This piece is both the left pivot and the driven gear of a camera head that tilts 45° upward in a pet robot; 50,000 are made a year. Outward from the robot's middle, the head's trunnion is 6 mm round with two flats 4.6 mm across from 22.4 to 26.7 mm, and has a hole for a 2.6 mm screw in its end, while the frame offers a 9.2 mm bearing bore from 21.9 to 26.5 mm. An 18-tooth pinion of module 0.8 stands 28.8 mm from the axis, to the rear and 6.7° below its level, with teeth from 26.3 to 30.4 mm; it drives the head with up to 0.09 N·m, and nothing will be greased.

Acetal slides dry, so one moulding can be bearing and gear. The 9 mm journal runs in the frame's bore, and its flatted hole slides over the trunnion, so that flats and not the screw carry the torque.

The centre distance gives a 54-tooth pitch circle. The 45° of travel uses 6.75 teeth, so I keep ten, which leaves at least one beyond the mesh at each end. They are 3.5 mm wide and carry 0.09 / 0.0216 = 4.2 N. Their inner ends are bevelled, since the sector is pushed on past the pinion.

A pocket 1.6 mm deep in the outer face thins the web, so that the piece cools evenly and the teeth stay true. The screw's head sits in a shallow cone over a 2.4 mm floor. Teeth and journal lie in the same half of the mould and so run true to each other.

CAD program (build123d, mm):

```python
"""Tilt sector. The left pivot: its journal runs in the frame, and its flats drive the head.

The tilt axis is z, measured outward from the robot's middle; with the head level, x points to the rear and y up.
"""

import math
from build123d import *

UP = (0, 0, 1)
DOWN = (0, 0, -1)
SIDES = (1, -1)
ADD, CUT, CLIP = Mode.ADD, Mode.SUBTRACT, Mode.INTERSECT
DRAFT = 1
LARGE_CLEAR = 2.9
JOURNAL_D = 9
PIVOT_BOSS_D = 13.6
TRUNNION_D, TRUNNION_FLATS, TRUNNION_X, PIVOT_SCREW_X = 6, 4.6, (20.2, 22.4, 26.7), 29.1
TILT_MODULE = 0.8
SECTOR_TEETH = 54
SECTOR_X = (26.7, 30.2)
MESH_ANGLE = -360 / SECTOR_TEETH
SECTOR_POCKET, TOOTH_LEAD = 1.6, 0.7


def lean(length, draft=DRAFT):
    return length * math.tan(math.radians(draft))


def bore(mouth, way, d, depth, draft=0, mode=CUT):
    """A hole that runs along way and is d across at its mouth."""
    plane = Plane(mouth, z_dir=way)
    pin = Solid.make_cone(d / 2, d / 2 - lean(depth, draft), depth, plane) if draft else Solid.make_cylinder(d / 2, depth, plane)
    return add(pin, mode=mode)


def turned(*points, mode=ADD):
    """A body of revolution about z through (radius, height) points."""
    with BuildSketch(Plane.XZ) as half:
        with BuildLine():
            Polyline(*points, close=True)
        make_face()
    return revolve(half.sketch, Axis.Z, mode=mode)


def flatted(plane, d, across, both=True):
    """A round section with one flat or two."""
    with BuildSketch(plane) as sketch:
        Circle(d / 2)
        with Locations((0, 0 if both else (across - d) / 2)):
            Rectangle(d + 1, across, mode=CLIP)
    return sketch.sketch


def gear_outline(plane, module, teeth, first=0, last=None):
    """Involute teeth of 20 degrees, one of them on +x; from first to last it is a sector."""
    pitch_r, pressure = module * teeth / 2, math.radians(20)
    base_r, root_r, tip_r = pitch_r * math.cos(pressure), pitch_r - 1.25 * module, pitch_r + module
    involute = lambda r: math.tan(a := math.acos(min(base_r / r, 1))) - a
    half = lambda r: (math.pi / 2 - 0.1) * module / (2 * pitch_r) + involute(pitch_r) - involute(r)
    at = lambda r, a: (r * math.cos(a), r * math.sin(a))
    flank, step = (max(base_r, root_r), pitch_r, tip_r), 2 * math.pi / teeth
    numbers = range(first, teeth if last is None else last + 1)
    with BuildSketch(plane) as sketch:
        with BuildLine():
            for k in numbers:
                for s in SIDES:
                    ThreePointArc(*(at(r, k * step + s * half(r)) for r in flank))
                    if base_r > root_r:
                        Line(*(at(r, k * step + s * half(r)) for r in (root_r, base_r)))
                Line(*(at(tip_r, k * step + s * half(tip_r)) for s in SIDES))
                if k != last:
                    Line(at(root_r, k * step + half(root_r)), at(root_r, (k + 1) * step - half(root_r)))
            if last is not None:
                Polyline(at(root_r, last * step + half(root_r)), at(5, last * step + 1), at(5, first * step - 1), at(root_r, first * step - half(root_r)))
        make_face()
    return sketch.sketch


def sector_pocket():
    with BuildSketch(Plane.XY.offset(SECTOR_X[1])) as pocket:
        with BuildLine():
            outer, inner = CenterArc((0, 0), 18.4, MESH_ANGLE, 46), CenterArc((0, 0), 7, MESH_ANGLE, 46)
            Line(outer @ 0, inner @ 0)
            Line(outer @ 1, inner @ 1)
        make_face()
    return pocket.sketch


def journal():
    """The journal, which slides over the flats of the trunnion, and the hole of its screw."""
    (_, start, end), r = TRUNNION_X, JOURNAL_D / 2
    turned((0, start), (r - 0.45, start), (r - 0.05, start + 0.4), (r, end), (0, end))
    extrude(flatted(Plane.XY.offset(start), TRUNNION_D + 0.06, TRUNNION_FLATS + 0.06), amount=end - start, mode=CUT)
    bore((0, 0, start), UP, TRUNNION_D + 0.7, 1.1, 45)
    bore((0, 0, end), UP, LARGE_CLEAR, 4)


(start, end), tip = SECTOR_X, TILT_MODULE * (SECTOR_TEETH / 2 + 1)
with BuildPart() as sector:
    extrude(gear_outline(Plane.XY.offset(start), TILT_MODULE, SECTOR_TEETH, -2, 7), amount=end - start)
    turned((tip - 2 * TOOTH_LEAD, start), (tip + 1, start), (tip + 1, start + TOOTH_LEAD + 0.5), mode=CUT)
    bore((0, 0, start), UP, PIVOT_BOSS_D, end - start, mode=ADD)
    extrude(sector_pocket(), amount=-SECTOR_POCKET, mode=CUT)
    journal()
    bore((0, 0, end), DOWN, 9, end - PIVOT_SCREW_X, 10)

result = sector.part
```
